- Wall between the two stages of a vacuum pump. Places are (right, up) in mm from the shaft axis, seen from the motor; the first stage is on the motor side.
- Two steel rotors meet inside it, with 17.97 mm journals. The first reaches in 20 mm with 235 N, the second 16.7 mm with 78 N. Each is relieved for 2 mm at its rotor and necked to 16 mm over its last 6. The second's tang enters the first's slot by 4.7 mm.
- Gas leaves the first stage at (15, 40), 12 wide, and enters the second at (−34, 40), 14 wide. The first stage's bore reaches height 30.
- Passing through: air (34, 42) and pressure oil (42, 0), 4 mm each; M6 bolts (±42, 14), (±29, −39).
- 8 mm dowels from both end plates, at (±40.5, −21), align the bearings.
- Oil tray across the top: 80 wide, floor at 51. A splash roof's M4 screw enters it 8.5 mm, 23 mm from the first stage.
- Oil to 80 °C; 3,000 a year.

Thickness follows from the shafts: 20 + 16.7 − 4.7 = 32 mm. Both journals run in one honed 18 mm bore, so they share one axis. Beside reliefs and necks they keep 12 and 8.7 mm of bearing; the heavier load gives 235 N ÷ (18 × 12) mm² = 1.1 MPa. Cast iron carries that without bushes and grows nearly as the steel rotors do. The plate is sand cast, milled, drilled, ground and honed.

A 4.2 mm cross hole, plugged at its mouth, brings oil from the gallery to the necks, 17.5 mm from the first stage. From there it reaches both journals and the tang.

The gas crosses over the top in a groove 12 mm wide and 12 deep, milled in the first-stage face, then goes through a 14 mm hole. The groove's lower edge is at height 34, which leaves a 4 mm sealing land above the first bore.

Dowel holes are 8.015 mm: close enough to align, free enough to take the stack apart.

CAD program (FreeCAD, mm):

```python
"""Centre plate. Its groove leads the gas over the top, from the first stage's outlet to the second's inlet.
Oil enters round the tang, between the journals of the two rotors.
x is right and y is up, from the shaft axis. z = 0 is the front face, toward the second stage; the rear face, z = 32, meets the first."""

import math

import FreeCAD as App
import Part
from FreeCAD import Vector

PITCH = {3: 0.5, 4: 0.7, 5: 0.8, 6: 1, 8: 1.25}
CLEAR = {3: 3.4, 4: 4.5, 5: 5.5, 6: 6.6, 8: 9}
DEEP_TAP = (4, 9.7)


def pair(x, y):
    return [(-x, y), (x, y)]


CENTRE_T = 32
STACK_W, STACK_TOP, STACK_BOTTOM, STACK_R, STACK_STOCK = 98, 53, -49, (8, 30), 2.5
TIE_BOLTS = pair(42, 14) + pair(29, -39)
DOWELS = pair(40.5, -21)
DOWEL_D = 8
DOWEL_FIT = 0.015
BEARING_D = 18
INLET = (-34, 40)
INLET_D = 14
OUTLET_Y = 15
TRANSFER_W = 12
TRANSFER_DEPTH = 12
AIR = (34, 42)
AIR_D = 4
OIL_TRAY = (80, 2)
BAFFLE_POST = 9  # from the centre plate's front face
GALLERY = (42, 0)
GALLERY_D = 4
GALLERY_TAP = (5, 5.7)
TANG_ROOM_Z = 14.5


def bore(spots, d):
    """Holes right through the plate."""
    return [Part.makeCylinder(d / 2, CENTRE_T, Vector(x, y, 0)) for x, y in spots]


def tap_drill(d, depth):
    """Diameter and depth of the drilled hole under a thread."""
    pitch = PITCH[d]
    return round(d - pitch + 0.01, 1), depth + 1.7 * pitch


def tapped(mouth, inward, d, depth, drill_depth=None):
    drill_d, default_depth = tap_drill(d, depth)
    return [
        Part.makeCylinder(d / 2, depth, mouth, inward),
        Part.makeCylinder(drill_d / 2, drill_depth or default_depth, mouth, inward),
    ]


def channel(start, end, width, depth):
    """A milled slot in the rear face, between two centres along x."""
    r = width / 2
    (x1, y), x2, z = start, end[0], CENTRE_T
    a, b = Vector(x1, y - r, z), Vector(x2, y - r, z)
    c, d = Vector(x2, y + r, z), Vector(x1, y + r, z)
    outline = Part.Wire([
        Part.LineSegment(a, b).toShape(),
        Part.Arc(b, Vector(x2 + r, y, z), c).toShape(),
        Part.LineSegment(c, d).toShape(),
        Part.Arc(d, Vector(x1 - r, y, z), a).toShape(),
    ])
    return Part.Face(outline).extrude(Vector(0, 0, -depth))


TRAY_FLOOR = STACK_TOP - OIL_TRAY[1]


def stack_outline(z, inset):
    """The cast outline at height z, drawn in by the draft."""
    x = STACK_W / 2 - inset
    top = STACK_TOP + STACK_STOCK - inset
    bottom = STACK_BOTTOM + inset
    rt, rb = [r - inset for r in STACK_R]
    # from a sharp corner to the middle of its arc, in x and in y
    kt, kb = [r * (1 - math.sqrt(0.5)) for r in (rt, rb)]
    p = [
        Vector(-x + rb, bottom, z), Vector(x - rb, bottom, z),
        Vector(x, bottom + rb, z), Vector(x, top - rt, z),
        Vector(x - rt, top, z), Vector(-x + rt, top, z),
        Vector(-x, top - rt, z), Vector(-x, bottom + rb, z),
    ]
    return Part.Wire([
        Part.LineSegment(p[0], p[1]).toShape(),
        Part.Arc(p[1], Vector(x - kb, bottom + kb, z), p[2]).toShape(),
        Part.LineSegment(p[2], p[3]).toShape(),
        Part.Arc(p[3], Vector(x - kt, top - kt, z), p[4]).toShape(),
        Part.LineSegment(p[4], p[5]).toShape(),
        Part.Arc(p[5], Vector(-x + kt, top - kt, z), p[6]).toShape(),
        Part.LineSegment(p[6], p[7]).toShape(),
        Part.Arc(p[7], Vector(-x + kb, bottom + kb, z), p[0]).toShape(),
    ])


def stack_casting(t):
    """The cast outline that plates and cylinders share, with stock on both faces and the top; it parts half way."""
    inset = (t / 2 + STACK_STOCK) * math.tan(math.radians(1.2))
    sections = [
        stack_outline(-STACK_STOCK, inset),
        stack_outline(t / 2, 0),
        stack_outline(t + STACK_STOCK, inset),
    ]
    return Part.makeLoft(sections, True, True)


def stack_blank(t):
    machined = Part.makeBox(2 * STACK_W, 2 * STACK_TOP, t, Vector(-STACK_W, -STACK_TOP, 0))
    return stack_casting(t).common(machined)


def oil_tray(t):
    """Exhaust oil runs along the top of the stack: it covers both valves, and overflows down the sides."""
    return Part.makeBox(OIL_TRAY[0], 2 * OIL_TRAY[1], t, Vector(-OIL_TRAY[0] / 2, TRAY_FLOOR, 0))


cuts = bore([(0, 0)], BEARING_D)
cuts += bore(TIE_BOLTS, CLEAR[6])
cuts += bore(DOWELS, DOWEL_D + DOWEL_FIT)
# A cross hole, plugged at its mouth, joins the oil gallery to the bearing.
cuts += tapped(Vector(STACK_W / 2, GALLERY[1], TANG_ROOM_Z), Vector(-1, 0, 0), *GALLERY_TAP, drill_depth=STACK_W / 2)

cuts += bore([INLET], INLET_D)
cuts += bore([AIR], AIR_D)
cuts += bore([GALLERY], GALLERY_D)
cuts.append(channel(INLET, (OUTLET_Y, INLET[1]), TRANSFER_W, TRANSFER_DEPTH))
cuts.append(oil_tray(CENTRE_T))
cuts += tapped(Vector(0, TRAY_FLOOR, BAFFLE_POST), Vector(0, -1, 0), *DEEP_TAP)

part = stack_blank(CENTRE_T)
for tool in cuts:
    part = part.cut(tool)

result = part.removeSplitter()
Part.show(result)
```
